A pedal arm of the stepper has to end its downstroke softly and quietly, thousands of times. Your part hangs under the arm and lands on the rear floor bar. The arm's pivot is 78 mm above the bar's flat top. The arm's underside lies 12.5 mm below the pivot line, and the arm should stop when it slopes 3° down to the heel. Centre the part 293 mm from the pivot and 7 mm inward of the arm's centreline. There, a neighbouring bracket ends 33 mm ahead of it, and a foot sleeve on the bar begins 19 mm outboard. The bar's flat top runs from 277.5 to 322.5 mm behind the pivot. With all the user's weight on the pedal, 820 N arrives here. Needed: 100,000 a year.

At 3° of slope about 50 mm are left between arm and bar, so this is a tall block rather than a thin pad. I press it in natural rubber, 49.7 mm high, tapering from 30 mm at the arm to 26 mm at the tip. The broad root keeps it from folding over, and its 15 mm radius stays clear of the foot sleeve.

A hollow runs up from the tip to a 5 mm floor. It softens the landing and keeps the rubber thin enough to cure evenly. It also gives access to a single screw, whose head clamps the floor to the arm out of reach of the bar. Just behind the tip, a ring of about 400 mm² carries the 820 N at roughly 2 MPa. In a hard grade of 90 Shore A I expect about 3.5 mm of give, to be tested. The tip's edge is rounded to 2 mm, because it touches at a slight angle.

CAD program (CadQuery, mm):

```python
"""Bumper, drawn upside down: its face against the arm lies on z = 0, and its tip points up."""

import cadquery as cq
from math import cos, radians, sin

TUBE_H = 25
FOOT_WALL = 2.5
BAR_TOP = FOOT_WALL + TUBE_H
AXLE_Z = 105.5
LOWEST = -3  # arm angle on the bumper
BUMPER_Y = 293
BUMPER_D = 30
BUMPER_TIP = 26
BUMPER_FLOOR = 5
BUMPER_H = (AXLE_Z - BAR_TOP + (BUMPER_Y + BUMPER_TIP / 2 - 2) * sin(radians(LOWEST))) / cos(radians(LOWEST)) - TUBE_H / 2

result = (
    cq.Workplane("XZ")
    .polyline([
        (2.5, 0),
        (BUMPER_D / 2, 0),
        (BUMPER_TIP / 2, BUMPER_H),
        (6.5, BUMPER_H),
        (5.5, BUMPER_FLOOR),
        (2.5, BUMPER_FLOOR),
    ])
    .close()
    .revolve(360, (0, 0, 0), (0, 1, 0))
    .faces(">Z")
    .edges(cq.selectors.RadiusNthSelector(-1))
    .fillet(2)
)
```
